The forward radar of a farm drone swings between two upright plates. Its cable leaves through the hollow pivot on the left and needs a guard against knocks and spray.

Datum: pivot axis on the plate's outer face; x to the rear, y up, z outward; mm.

- The plate is 3 thick, reaches from x −34 rearward, and spans y ±30.
- The pivot is 10 in diameter and ends at z 5; it turns ±45°.
- The cable bends from the pivot's end to a 13 mm hole at (58, 14).
- Fixing: 3.5 by 13 tapping screws from behind the plate, through holes at (−26, 0) and (52, 0).
- No load beyond handling. Full sun, crop chemicals, hosing down.
- 4,000 a year.

Sunlight settles the material: ASA keeps its colour and toughness outdoors. The cover is an injection-moulded shell with 2.5 mm walls.

It is 24 mm deep. With the pivot ending at z 5 and the inside roof at z 21.5, the cable has 16.5 mm in which to turn toward its hole. The outline runs from x −46 to 68, so both the pivot and the cable hole lie under it.

Two bosses reach from the roof to the plate. The screws enter them from behind, so the outside shows no heads. A 13 mm screw leaves 10 mm in the boss after the plate, and the pilot hole is 21.5 mm deep, so it cannot bottom.

The sides lean 3° to leave the mould, and the outer edge is rounded by 8 mm. The rim overhangs the plate above and below, so this is a splash guard and not a seal.

The model, in build123d:

```python
"""Pivot cover."""

import math
from build123d import *

PILOT = 2.8
X, Y, Z = Vector(1, 0, 0), Vector(0, 1, 0), Vector(0, 0, 1)
COVER_SCREWS = [(-26, 0), (52, 0)]
COVER_GRIP = 12
NOSE_WALL = 2.5
PLANES, AXES = {"x": Plane.YZ, "y": Plane.XZ, "z": Plane.XY}, {"x": X, "y": Y, "z": Z}
CUT = Mode.SUBTRACT


def disc(d, at=((0, 0),), bore=0):
    with BuildSketch() as sketch:
        with Locations(*at):
            Circle(d / 2)
            if bore:
                Circle(bore / 2, mode=CUT)
    return sketch.sketch


def outline(points, r=0):
    """A polygon; a third number rounds that corner, r all the others."""
    if sum(a[0] * b[1] - a[1] * b[0] for a, b in zip(points, points[1:] + points[:1])) < 0:
        points = points[::-1]
    with BuildSketch() as sketch:
        Polygon(*[p[:2] for p in points], align=None)
        for p in points:
            if radius := p[2] if len(p) > 2 else r:
                fillet(sketch.vertices().sort_by_distance((*p[:2], 0))[0], radius)
    return sketch.sketch


def pad(axis, sketch, start, end, draft=0, mode=Mode.ADD):
    """Extrudes a sketch along an axis, narrowing by the draft. Its coordinates are y, z across x; x, z across y; x, y across z."""
    faces = [Pos(AXES[axis] * start) * (PLANES[axis] * face) for face in sketch.faces()]
    return extrude(faces, abs(end - start), dir=AXES[axis] * math.copysign(1, end - start), taper=draft, mode=mode)


corners = [(-46, 42, 32), (-46, -26, 30), (0, -58, 22), (68, -12, 16), (68, 36, 20)]
deep = 24
well = 0

w = NOSE_WALL
with BuildPart() as cover:
    rim = outline(corners)
    pad("z", rim, 0, deep, 3)
    fillet(cover.faces().sort_by(Axis.Z)[-1].edges(), 8)
    with BuildPart(mode=CUT) as room:
        pad("z", Face(rim.wire().offset_2d(-w)), 0, deep - w, 3)
        fillet(room.faces().sort_by(Axis.Z)[-1].edges(), 8 - w)
    pad("z", disc(max(7.6, well + 3.6), COVER_SCREWS), deep - 1.5, 0, 0.6 + 0.25 * well)
    if well:
        pad("z", disc(well, COVER_SCREWS), deep, COVER_GRIP, 2.5, CUT)
    pad("z", disc(PILOT + 0.1, COVER_SCREWS), 0, deep - w, 0.55, CUT)

result = cover.part
```
